- Datum: the underside of a servo's slider, z = 0 at its middle; x along the stroke, mm.
- The part bridges two printed tracks, one carbon and one silver, so that a controller can read the slider's position.
- Tracks: each 1.0 wide, centred at y ±1.05, surface at z -0.95.
- Slider: acetal, 5.2 long and 3.1 wide, with two pins of 0.5 at x -1.6 and 0.2, y 0. Their heads will be 1.0 across.
- The slider can lift or drop by about 0.15. Contact must hold through that, at a few hundredths of a newton, so that the ink lasts 50 flying hours.
- Stroke 13.5, both ways, under rotor vibration; signal current only.
- Stay within the slider's outline.
- 150,000 a year.

Contact has to survive vibration on a soft ink, so I want several light springs, not one stiff one. Each track gets two fingers, 0.35 mm wide with 0.1 mm between them; if one bounces, the other still touches. A pair spans 0.8 mm of the 1.0 mm track.

Phosphor bronze strip, 0.06 mm thick, is springy and stamps cleanly in a progressive die. Hard gold over nickel keeps the contact clean.

The fingers start from a cross bar at one end and run back under the slider for 3.35 mm at 15°, which gives a soft spring within the outline. Their tips turn up, so they slide both ways. They are formed 8° steeper than they sit: 3.35 x sin 8° = 0.47 mm of preload, three times the slider's play. That sets the strip's thickness. At 0.1 mm the fingers would be 3.2 mm long with 0.45 mm of preload, and by beam theory press with about 0.13 N each, which misses the few hundredths asked for. It would also overbend the bronze: when the slider drops, 0.6 mm of bend puts 1.5 x 110,000 x 0.1 x 0.6 / 3.2² = 970 MPa on a finger's root, and spring-temper strip yields at 600 to 700 MPa. At 0.06 mm they press with 110,000 x 0.35 x 0.06³ x 0.47 / (4 x 3.35³) = 0.026 N each, and with 0.02 to 0.03 N over the slider's play, at 540 MPa at most; force and life are to be tested.

A 1 mm tongue between the pairs has two 0.6 mm holes for the pins.

CAD program (OpenSCAD, mm):

```openscad
// Wiper. A cross bar with a tongue for the stakes and two fingers for each film; z = 0 is the slider's underside.

$fn = 96;

SLIDER_Z = 1;
STAKE_XS = [-1.6, 0.2];
FILM_OFFSET = 1.05;
FILM_T = 0.05;  // the cured ink, with the lands beneath it
WIPER_T = 0.06;  // fingers of 0.1 strip would press too hard and yield
WIPER_X0 = -2.5;
WIPER_BAR = 0.5;
WIPER_ROOT_X = -1.8;
WIPER_BEND_R = 0.3;
TONGUE_X1 = 0.8;
TONGUE_W = 1;
WIPER_HOLE_D = 0.6;
FINGER_W = 0.35;
FINGER_GAP = 0.1;
FINGER_SLOPE = 15;
FINGER_TIP = 0.35;
FINGER_YS = [for (side = [-1, 1], k = [-1, 1]) side * FILM_OFFSET + k * (FINGER_W + FINGER_GAP) / 2];
WIPER_W = 2 * FINGER_YS[3] + FINGER_W;
BEND_SPAN = 2 * WIPER_BEND_R + WIPER_T;
FINGER_L = (SLIDER_Z - FILM_T - WIPER_T - BEND_SPAN * (1 - cos(FINGER_SLOPE))) / sin(FINGER_SLOPE);
BEND_STEP = FINGER_SLOPE / 8;

function along(a) = [cos(a), sin(a)];
function normal(a) = [-sin(a), cos(a)];

// centres of the two bends
knee = [WIPER_ROOT_X, -WIPER_T / 2 - BEND_SPAN / 2];
heel = knee + BEND_SPAN * normal(-FINGER_SLOPE) + FINGER_L * along(-FINGER_SLOPE);

// one face of the finger strip, d above its centre line, from root to tip
function strip_face(d) = [
    [WIPER_X0, -WIPER_T / 2 + d],
    for (a = [0 : -BEND_STEP : -FINGER_SLOPE]) knee + (BEND_SPAN / 2 + d) * normal(a),
    for (a = [-FINGER_SLOPE : BEND_STEP : FINGER_SLOPE]) heel - (BEND_SPAN / 2 - d) * normal(a),
    heel - (BEND_SPAN / 2 - d) * normal(FINGER_SLOPE) + FINGER_TIP * along(FINGER_SLOPE)
];

module plate() {
    translate([0, 0, -WIPER_T])
        linear_extrude(WIPER_T)
            difference() {
                union() {
                    translate([WIPER_X0, -WIPER_W / 2]) square([WIPER_BAR, WIPER_W]);
                    translate([WIPER_X0, -TONGUE_W / 2]) square([TONGUE_X1 - WIPER_X0, TONGUE_W]);
                }
                for (x = STAKE_XS)
                    translate([x, 0]) circle(d = WIPER_HOLE_D);
            }
}

module finger() {
    top = strip_face(WIPER_T / 2);
    bottom = strip_face(-WIPER_T / 2);
    rotate([90, 0, 0])
        linear_extrude(FINGER_W, center = true)
            polygon(concat(top, [for (i = [len(bottom) - 1 : -1 : 0]) bottom[i]]));
}

union() {
    plate();
    for (y = FINGER_YS)
        translate([0, y, 0]) finger();
}
```
